- Fixed side of a knife switch's hinge: carries one blade and leads its 60 A on to a fuse clip. At most 2.5 A/mm².
- Datum: base deck below the pivot, in the blade's middle plane; x toward the fuse, y across, z up.
- Blade: 2.5 mm thick, turns on a 6 mm shoulder screw at z 44. Disc springs press it against this part's face at y 1.25.
- A second contact leg stands on the blade's other side. Its foot rests on this part, with 3 mm rivets at x ±3.5, y -14.
- Base: M5 threads at x 25 and 40, y 0. From x 46 to 51 two ribs leave a gate 18.6 mm wide. Elsewhere 22 mm is free to each side. Pockets 2.2 mm deep take the rivet heads under this part.
- Fuse clip: foot 16 mm long along x, centred at x 59, on two 3 mm rivets 7 mm apart along x.
- With stuck contacts the pivot takes up to 190 N along x.
- 4,500 a year, for dry indoor use.

Running hinge and fuse strap in one piece saves a bolted joint that would heat. The post is 2.5 mm copper, laser cut, bent once at 2.5 mm inside radius and silver plated.

- **Ear.** It stands 18 mm wide with a round top about the 6.2 mm pivot hole, and its flat face bears on the blade. If one post took the whole 190 N: 190 x 39 mm / 135 mm³ = 55 MPa above the bend. Screwed down only from x 25 on, the flat copper beside the ear would be too weak for that: a pull toward the fuse would bend its 17.5 x 2.5 mm section at 190 x 43 mm / 18.2 mm³ = 449 MPa, where half-hard copper yields at about 200. So the foot runs on to x -23 and has a third M5 screw at x -16, y -11. The ear then tips about its edge at x 9, and the screw, 25 mm away, holds it with 190 x 43 / 25 = 327 N: 327 x 7 mm / 18.2 mm³ = 126 MPa. A pull the other way tips the post on the foot's end, 48 mm from the screw at x 25: 190 x 43 / 48 = 170 N, and 170 x 16 mm / 18.2 mm³ = 150 MPa. The base's designer is asked for a third M5 insert, at x -16, y -11. The base has no thread there yet: until it does, the third screw holds nothing and the 449 MPa stand, so no post is to be made before.
- **Foot.** It passes under the blade and reaches 20 mm to the other side, where the second leg is riveted on. Both legs thus stand on the same copper and share the current.
- **Strap, 18 mm wide.** It passes the gate with 0.3 mm a side. The narrowest copper is at a screw hole: 60 A / (12.5 x 2.5 mm) = 1.9 A/mm².
- **Relief.** A 2.5 mm gap parts the ear's bend from the strap, so the strap stays flat when the ear is folded.

The model, in CadQuery:

```python
"""Hinge post. The ear lies against the blade; the strap runs on to the fuse clip"""

import cadquery as cq

PLATE = 2.5
COPPER = 2.5
KNEE = 2 * COPPER  # outside radius of a bend in copper
SMALL_RIVET = 3
RIVET_PLAY = 0.2
M5_HOLE = 5.5
CONTACT_W, STRAP_W, RIVET_PITCH = 16, 18, 7
TAB_W, TAB_SCREW = 20, 14  # the foot's reach past the blade's middle plane, and its rivets' place
PIVOT_X, PIVOT_H, PIVOT_HOLE = -84, 44, 6.2
POST_SCREWS = [(-100, -11), (-59, 0), (-44, 0)]  # the first holds the foot down when the pivot is pulled toward the fuse
FUSE_X = 37
CLIP_GAP = 108
CLIP_XS = (FUSE_X - (CLIP_GAP + CONTACT_W) / 2, FUSE_X + (CLIP_GAP + CONTACT_W) / 2)


def span(x0, x1, y0, y1):
    """A rectangle of copper, by its edges."""
    return cq.Workplane("XY").moveTo(x0, y0).rect(x1 - x0, y1 - y0, centered=False).extrude(COPPER)


def holes(d, places):
    """Cutters for round holes through the copper."""
    return cq.Workplane("XY").pushPoints(places).circle(d / 2).extrude(COPPER)


def rivet_pair(x, y=0):
    return [(x - RIVET_PITCH / 2, y), (x + RIVET_PITCH / 2, y)]


clip = CLIP_XS[0] - PIVOT_X
foot = COPPER - KNEE  # where the bend's foot meets the flat copper
back = COPPER + PLATE / 2  # outer face of the ear

# The ear with its bend
ear = (
    cq.Workplane("YZ")
    .moveTo(foot, 0)
    .lineTo(back - KNEE, 0)
    .tangentArcPoint((back, KNEE), relative=False)
    .lineTo(back, PIVOT_H)
    .lineTo(back - PLATE, PIVOT_H)
    .lineTo(back - PLATE, KNEE)
    .tangentArcPoint((back - KNEE, PLATE), relative=False)
    .lineTo(foot, PLATE)
    .close()
    .extrude(STRAP_W / 2, both=True)
)

# Its round top and pivot hole
ear_plane = cq.Workplane("XZ", origin=(0, COPPER, 0))
top = (
    ear_plane.moveTo(-STRAP_W / 2, PIVOT_H)
    .threePointArc((0, PIVOT_H + STRAP_W / 2), (STRAP_W / 2, PIVOT_H))
    .close()
    .extrude(PLATE / 2, both=True)
)
pivot = ear_plane.moveTo(0, PIVOT_H).circle(PIVOT_HOLE / 2).extrude(PLATE, both=True)

post = (
    ear.union(top)
    .cut(pivot)
    .union(span(-23, 28, -TAB_W, foot))
    .union(span(STRAP_W / 2 + COPPER, clip + CONTACT_W / 2, -STRAP_W / 2, STRAP_W / 2))
    .cut(holes(M5_HOLE, [(x - PIVOT_X, y) for x, y in POST_SCREWS]))
    .cut(holes(SMALL_RIVET + RIVET_PLAY, rivet_pair(clip) + rivet_pair(0, -TAB_SCREW)))
)

result = post
```
